Needed: the front housing of a drive tray, 200,000 a year. It holds a lever and a release button and plugs into a sheet frame. Datum: frame's front edge, centreline, underside; x rearward, y left.

- Frame: 106.1 mm between rails, 0.76 to 26.24 high inside. Top windows 3.3 x 6.7 mm at x 6.25, y ±25.5; bottom windows 3.3 x 8 mm at 7.5, ±39.
- Neighbouring trays at 110 mm pitch.
- Upright 4 mm pins, up to 24.5 mm long: lever at (2.5, −43), button at (4.6, 35.3); hubs 17.4 mm high.
- Lever, 20.4 mm high, opens 35° to the front; its cam swings out on the right. Button rocks 16°. Both need stops for 30 N.
- Springs: the button's, 4.5 mm outside and 3.5 mm inside, presses forward from the housing at x 18.9, y 41.8, height 13.5. The lever's, of 0.9 mm wire, coils round its pin at 2.8 mm mean radius; one leg runs left and bears rearward on the housing.
- Pivot pin load 230 N, fore and aft.
- Light guides 2.6 x 1.7 mm arrive at y 52.15, heights 8.75 and 18.25.
- A 0.15 mm screen wraps the back; its twelve fingers, 4 mm wide at 7.6 pitch, dip when fitted. Nine lower fingers, 3 mm wide at the same pitch, reach forward under the housing to x 4.5. Two bottom windows, 2.8 x 3.6 mm at x 16, y ±22.8, snap onto the housing.
- Air: 600 mm² open. Flame class V-0.

With this many seats and stops in one piece, I mould it in PC-ABS V0, with slides for top and bottom.

The pins stand in blind seats, open at the top, where the frame's plate shuts them in. If one seat takes 162 N of the 230 N, it bears about 14 MPa. The bosses stand 17.7 mm apart, 0.3 mm more than the hubs.

The back is left open for air. Upright ribs cross it; they stop lever and button at both ends of their travel and back the screen. Wells 4.8 mm wide let the fingers dip.

Four fins seat the housing between the rails with 0.1 mm on each side. Four ramped barbs snap into the frame's windows. If the two beside the lever take the whole pull, they bear 22 MPa. Inward loads go straight onto the frame's front edge. Two smaller barbs underneath hold the screen.

Funnels lead the light guides into their two windows. At 108.6 mm wide, it leaves 1.4 mm to the next tray.

The part in FreeCAD (millimetres):

```python
"""Bezel."""

import FreeCAD as App
import Part
from FreeCAD import Vector
from math import atan2, cos, degrees, pi, radians, sin, tan


def about(middle, size):
    return middle - size / 2, middle + size / 2


def turned(point, centre, angle):
    x, y = point[0] - centre[0], point[1] - centre[1]
    c, s = cos(radians(angle)), sin(radians(angle))
    return centre[0] + x * c - y * s, centre[1] + x * s + y * c


sheet = 0.76
seat_y = 51  # 102 clear for a drive 101.6 wide
seat_h = 2.05
bend_r = sheet
wall_y = seat_y + seat_h
height = 27
mid = height / 2
finger_x = 14.75
finger_pitch = 7.6
fingers = [(finger_x, (k - 5.5) * finger_pitch) for k in range(12)]
snap_x, snap_y, top_window = 6.25, 25.5, (3.3, 6.7)
top_snaps = [(snap_x, y) for y in (-snap_y, snap_y)]
foot_y = 32.3
foot_snaps, foot_window = [(7.5, y) for y in (-39, 39)], (3.3, 8)
taper, wall, play = 0.5, 1.6, 0.25
slope = tan(radians(taper))
pin_d = 4
pin_z = 1.7
pin_seat = pin_d + 0.1
pivot, rocker = (2.5, -43), (4.6, 35.3)
bosses = [(pivot, 4), (rocker, 3.1)]
boss_gap = 17.7
overtravel = 0.4
button_swing = 16
lever_rear = -1.5
stop_y, stop_t = -38, 2.4  # the rib of the bezel on which the tail lies flat when the lever is open
arm_end = 25.8
arm_x, arm_tip, button_r = rocker[0] + wall / 2, 46.6, 0.5  # pressed, the arm's round tip meets the middle of its stop rib
coil_y = 41.8
coil_d = 4.5
peg_d, peg_l = 3.1, 2
wire = 0.9
wind_r = 2.8
bezel_front, bezel_y, lip_t, lip_r, edge_r = -6.5, 54.3, 2.5, 5, 0.4
pocket_y, pocket_slope, side_x = 49.3, 6, 12
bezel_back, fit, fin_l, funnel = 20.5, 0.1, 9.5, 0.5
back_x, body_y, body_z = bezel_back - wall, pocket_y + wall, about(mid, height - 2 * (sheet + fit))
room_z = (lip_t, height - lip_t)
well_x, well_w, well_z, vent_z = 10.3, 4.8, 21.9, (2.9, 20.7)  # the fingers dip into wells; the back is open below them
pressed_x, pressed_y = turned((arm_x - button_r, arm_tip - button_r), rocker, -button_swing)
ribs = [(pivot[0] + wind_r + wire / 2, stop_y, stop_t),  # stops the open lever and seats its spring
        *[(back_x - wall, y, wall) for y in (-20, -2.4)],  # back the shield
        (*turned((lever_rear, 15.2), pivot, -overtravel), wall),  # stops the lever a little past shut, so that the catch drops in
        (arm_x, arm_end + wall / 2, wall),  # stops the button at rest
        (pressed_x + button_r, pressed_y, wall)]  # stops the pressed button
foil = 0.15
foil_r = 0.9
low_fingers = [k * finger_pitch for k in range(-4, 5)]
skirt_x = 12.5
skirt_snaps, skirt_window = [(16, y) for y in (low_fingers[1], low_fingers[-2])], (2.8, 3.6)
shield_z = (body_z[0] + foil, body_z[1] - foil)
guide_h = 2.6
guide_t = 1.7
pipe_y = wall_y - 0.05
noses = (mid + 4.75, mid - 4.75)


def outline(points):
    """A polygon whose corners may have a radius as third number."""
    corners = [Vector(p[0], p[1], 0) for p in points]
    turns = []  # where each corner starts and ends, and its arc
    for k, corner in enumerate(corners):
        if len(points[k]) < 3:
            turns.append((corner, corner, []))
            continue
        radius = points[k][2]
        before = (corner - corners[k - 1]).normalize()
        after = (corners[(k + 1) % len(corners)] - corner).normalize()
        bend = before.getAngle(after)
        reach = radius * tan(bend / 2)
        start, end = corner - before * reach, corner + after * reach
        centre = start + Vector(-before.y, before.x, 0) * radius  # on the left, as the corners run counterclockwise
        angle = atan2(before.y, before.x) - pi / 2
        arc = Part.makeCircle(radius, centre, Vector(0, 0, 1), degrees(angle), degrees(angle + bend))
        turns.append((start, end, [arc]))
    edges = []
    for k, (start, end, arc) in enumerate(turns):
        edges += [Part.makeLine(turns[k - 1][1], start), *arc]
    return Part.Face(Part.Wire(edges))


def upright(points):
    """An outline in plan, through the tray's whole height."""
    return outline(points).extrude(Vector(0, 0, height))


def span(x, y, z):
    return Part.makeBox(x[1] - x[0], y[1] - y[0], z[1] - z[0], Vector(x[0], y[0], z[0]))


def prism(placement, width, depth, length, angle=taper):
    """A block along the placement's y, with draft: it narrows, or widens if the angle is negative."""
    inset = length * tan(radians(angle))
    block = Part.makeWedge(-width / 2, 0, -depth / 2, inset - depth / 2, inset - width / 2,
                           width / 2, length, depth / 2, depth / 2 - inset, width / 2 - inset)
    block.Placement = placement
    return block


def drafted(x, y, z, angle=taper):
    """A drafted block that stands on the rectangle y, z at x[0] and ends at x[1]."""
    way = 1 if x[1] > x[0] else -1
    base = App.Placement(Vector(x[0], (y[0] + y[1]) / 2, (z[0] + z[1]) / 2),
                         App.Rotation(Vector(0, 0, 1), -90 * way))
    return prism(base, y[1] - y[0], z[1] - z[0], abs(x[1] - x[0]), angle)


def spring_peg(x, way):
    return Part.makeCone(peg_d / 2, peg_d / 2 - 0.15, peg_l + 0.5, Vector(x, coil_y, mid), Vector(way, 0, 0))


def barbs(places, window, z0, z1):
    """Snap barbs from level z0 to z1, with the ramp to the rear."""
    snaps = []
    half_w = window[1] / 2 - play
    for x, y in places:
        front, rear = about(x, window[0] - 2 * fit)
        profile = [(front, z0), (rear, z0), (rear - 1.7, z1), (front, z1), (front, z0)]
        face = Part.Face(Part.makePolygon([Vector(px, y - half_w, pz) for px, pz in profile]))
        snaps.append(face.extrude(Vector(0, 2 * half_w, 0)))
    return snaps


def bezel_wells():
    """What is cored from above, for the fingers, and from below, in the bosses"""
    upper = []
    well_end = bezel_back + 1
    for _, y in fingers:
        floor = App.Placement(Vector((well_x + well_end) / 2, y, well_z), App.Rotation(Vector(1, 0, 0), 90))
        upper.append(prism(floor, well_end - well_x, well_w, height - well_z, -taper))
    lower = []
    for (_, y), radius in bosses:
        lower.append(span((skirt_x, back_x), about(y, 2 * (radius - wall)), (0, mid - boss_gap / 2 - wall)))
    return Part.makeCompound(upper), Part.makeCompound(lower)


def bezel_funnels():
    """They lead the light pipe's noses into their windows"""
    return Part.makeCompound([
        drafted((0, -3 * funnel), (body_y, pipe_y + play + funnel), about(z, guide_h + 3 * play + 2 * funnel), 20)
        for z in noses])


lean = bezel_back * slope

# for lever, button and finger; open to the right as far as the cam swings
room = drafted((bezel_front, bezel_back), (-bezel_y - 1, bezel_y), room_z).common(
    upright([(bezel_front, -bezel_y - 1), (side_x, -bezel_y - 1), (side_x, -pocket_y), (bezel_back, lean - pocket_y), (bezel_back, pocket_y - lean),
             (bezel_front + pocket_slope, pocket_y), (bezel_front, pipe_y)]))
for x, y, thickness in ribs:
    room = room.cut(drafted((bezel_back, x), about(y, thickness), (0, height)))
for (x, y), r in bosses:
    boss = upright([(x - r, y - r, r - 0.1), (bezel_back, y - r - 0.25), (bezel_back, y + r + 0.25), (x - r, y + r, r - 0.1)])
    room = room.cut(boss.cut(drafted((x - r, bezel_back), (-bezel_y, bezel_y), about(mid, boss_gap))))
# What is left of the back wall: a beam behind the fingers' roots, and the seat of the button's spring
room = room.cut(span((back_x, bezel_back), (-bezel_y, bezel_y), (vent_z[1], height)))
room = room.cut(span((back_x, bezel_back), (coil_y - coil_d / 2 - play, bezel_y), about(mid, coil_d + 2 * play)))

front_y = bezel_y + bezel_front * slope
bezel = upright([(0, -bezel_y), (0, bezel_y), (bezel_front, front_y, edge_r + 0.1), (bezel_front, -front_y, lip_r)])
bezel = bezel.makeFillet(edge_r, [e for e in bezel.Edges if e.BoundBox.ZLength < 1 and e.CenterOfMass.x < -0.1])

# the body that slides into the frame, set back where the shield wraps it
r = foil_r + 0.1
half = [(0, body_y), (bezel_back - r / 2, body_y - lean), (bezel_back + r / 2, body_y - lean - r)]
side = [(0, body_z[0]), (fin_l, body_z[0]), (fin_l, shield_z[0]), (bezel_back, shield_z[0], r),
        (bezel_back, shield_z[1], r), (fin_l, shield_z[1]), (fin_l, body_z[1]), (0, body_z[1])]
profile = outline(side).rotated(Vector(0, 0, 0), Vector(1, 0, 0), 90).translated(Vector(0, -bezel_y, 0))
body = upright(half + [(x, -y) for x, y in reversed(half)]).common(profile.extrude(Vector(0, 2 * bezel_y, 0)))

# four fins seat it between the rails
sections = []
for x in (0, fin_l - 0.5):
    inset = x * slope
    h, w, corner_r = (body_z[1] - body_z[0]) / 2 - inset, wall_y - fit - inset, bend_r - inset
    section = outline([(-h, -w, corner_r), (h, -w, corner_r), (h, w, corner_r), (-h, w, corner_r)])
    sections.append(section.OuterWire.translated(Vector(0, 0, x)))
fins = Part.makeLoft(sections, True, True)
fins.Placement = App.Placement(Vector(0, 0, mid), App.Rotation(Vector(0, 1, 0), 90))
fins = fins.cut(drafted((0, fin_l), (-bezel_y, bezel_y), (room_z[0] + 0.4, room_z[1] - 0.4), -taper))

bezel = bezel.fuse(body).fuse(fins)
bezel = bezel.cut(span((pivot[0], fin_l), about(0, 2 * (foot_y - 0.2)), (0, shield_z[0])))  # room for the lower fingers
for hollow in (room, *bezel_wells(), bezel_funnels()):
    bezel = bezel.cut(hollow)
for z in noses:
    bezel = bezel.cut(drafted((bezel_front, 0), about(pipe_y - guide_t / 2, guide_t + 2 * play), about(z, guide_h + 3 * play)))
bezel = bezel.multiFuse([spring_peg(back_x + 0.5, -1),
                         *barbs(top_snaps, top_window, body_z[1], height),
                         *barbs(foot_snaps, foot_window, body_z[0], 0),
                         *barbs(skirt_snaps, skirt_window, shield_z[0], 0.4)])
for x, y in (pivot, rocker):
    bezel = bezel.cut(Part.makeCylinder(pin_seat / 2, height, Vector(x, y, pin_z)))

result = bezel.removeSplitter()
Part.show(result)
```
